The slurry line of a dredging crawler ends in a steel pipe bend, 108 mm outside with a 4 mm wall. Design the end piece that connects it to the customer's 4 inch lay-flat hose.

The hose has a bore of 102 mm and is held by a band clamp 25 mm wide. The pump can build up 0.32 MPa against a blocked line, so the hose pulls with about 2.6 kN. Slurry with stones up to 18 mm passes through, and nothing may catch it. The crew pushes the hose on by hand, with cold and muddy gloves, and changes it often. One per machine, 60 a year.

A bare pipe end would let the hose creep off under 2.6 kN, so the tail needs a bead that the clamp can't pass. It is turned from thick-walled S235 tube, 56 mm long; at 60 a year that needs no tooling.

One end is a collar of 108 mm that butts against the bend for welding. From there the outside drops to 100 mm, so a 102 mm hose slides on easily. A straight land of 28 mm takes the 25 mm clamp, and beyond it a bead of 103 mm stands just over the hose's bore: the hose stretches across it, and the clamp locks behind it. The tip tapers to 98 mm to start the hose.

Inside, the bore narrows from the pipe's 100 mm to 92 mm over a 4 mm cone, with no step for stones to lodge on. Painted after welding.

CAD program (CadQuery, mm):

```python
"""Hose tail."""

import cadquery as cq

PIPE_D = 108
PIPE_WALL = 4
TAIL_L = 56
TAIL_D, TAIL_BEAD, TAIL_COLLAR, TAIL_NECK = 100, 103, 6, (10, 38)  # for 4 inch lay-flat hose, whose bore is 102


def revolved(*points):
    """A round piece from half its section, as (radius, z)."""
    return cq.Workplane("XZ").polyline(points).close().revolve(360, (0, 0, 0), (0, 1, 0))


r, bead, bore, (start, end) = TAIL_D / 2, TAIL_BEAD / 2, TAIL_D / 2 - PIPE_WALL, TAIL_NECK

# a collar that is welded to the bend, a land for the hose's clamp, and a bead
result = revolved(
    (bore, 4),
    (PIPE_D / 2 - PIPE_WALL, 0),
    (PIPE_D / 2, 0),
    (PIPE_D / 2, TAIL_COLLAR),
    (r, start),
    (r, end),
    (bead, end + 4),
    (bead, TAIL_L - 8),
    (r - 1, TAIL_L),
    (bore + 1, TAIL_L),
    (bore, TAIL_L - 1),
)
```
